When a robot's elbow overruns its straight end, a rubber buffer on the lower arm must meet something solid on the elbow casing. That is this part; 1,500 are needed a year.

Datum is the elbow axis: x toward the wrist, y along the axis, z up. The aluminium casing offers a flat pad at z = 179, from x = −160 to −76 and from y = 46 to 146, with solid metal below for threads. The buffer is 50 mm across. It comes up from below at x = −125, y = 10, beside the pad, and should touch at z = 179.

The drive's rated torque is 4,900 N·m and its peak 12,250. The buffer acts 130 mm from the axis, so it pushes up with 38 or 94 kN.

Pad and buffer meet the part at the same height, so a plain bar with one flat underside does both jobs. It is sawn from 60 × 40 mm flat bar, 156 mm long. It covers the buffer at one end and rests on the pad at the other.

The push lifts the bar off its pad. Three M16 screws hold it: two abreast near the buffer and one 54 mm further back.

Bending is worst at the pair, 56 mm from the buffer's centre, where the two 17.5 mm holes leave 25 mm of width. Rated torque gives 38,000 × 56 / 6,667 mm³ = 320 MPa, which 42CrMo4 holds. Peak torque gives about 790 MPa, beyond the yield I can count on in bar this thick. The bar may then bend. I accept that for a part three screws can replace, but it needs a test.

The model, in CadQuery:

```python
"""Stop bar. The origin is the middle of its underside, at x = -127, y = 62, z = 179 from the elbow axis; the axes run the brief's way."""

import cadquery as cq

CLEAR = {3: 3.4, 4: 4.5, 5: 5.5, 6: 6.6, 8: 9, 10: 11, 12: 13.5, 16: 17.5}
STOP_BAR = (60, 156, 40)
STOP_BAR_SCREWS = ((-15, 4), (15, 4), (15, 58))

result = (
    cq.Workplane("XY")
    .box(*STOP_BAR, centered=(True, True, False))
    .workplane(offset=STOP_BAR[2])
    .pushPoints(STOP_BAR_SCREWS)
    .hole(CLEAR[16])
)
```
